- Joins the two side walls of a welding turntable's housing low at the front, and keeps them parallel.
- The walls are 5 mm steel plate, 226 mm apart inside. Their front edges lean 16° forward from upright.
- Datum: the lower end of those edges; heights run along the edge, depths square to it into the housing.
- A motor 90 mm in diameter lies across the housing behind the panel. Its centre is at height 62, depth 49 at its lowest setting, and at height 73, depth 46 at its highest.
- The motor slides on a 5 mm steel plate at one end of it, which stays in place. The plate's end is round, with a radius of 47 mm about height 65, depth 48.
- The tilt gear can push the walls apart with up to 0.6 kN.
- Indoors, with spatter and grinding dust.
- 200 a year.

This is a plain rectangle, 226 x 40 mm, laser-cut from 3 mm S235 and welded between the walls. Its length sets their distance, so it also serves as the gauge in the welding jig.

The motor and its plate limit the height. I start the panel 4 mm above the walls' lower corner and stop at 44. The top inner edge is then about 50 mm from the motor's centre, which leaves nearly 5 mm of air. The plate's round end comes closer, and leaves nearly 3 mm. Carried up to height 62, the panel would touch the plate, and the motor at its highest setting.

Strength decides nothing: if the panel took the whole 0.6 kN, its section would see 600/(40 x 3) = 5 MPa. It needs no fold and no holes. It is painted with the housing.

The model, in CadQuery:

```python
"""Front panel. X = 0 is midway between the walls, Y = 0 lies at height 4, and Z is the depth."""

import cadquery as cq

inner = 113
panel_t = 3
front_panel_h = 40

height = front_panel_h

result = cq.Workplane("XY").box(2 * inner, height, panel_t, centered=(True, False, False))
```
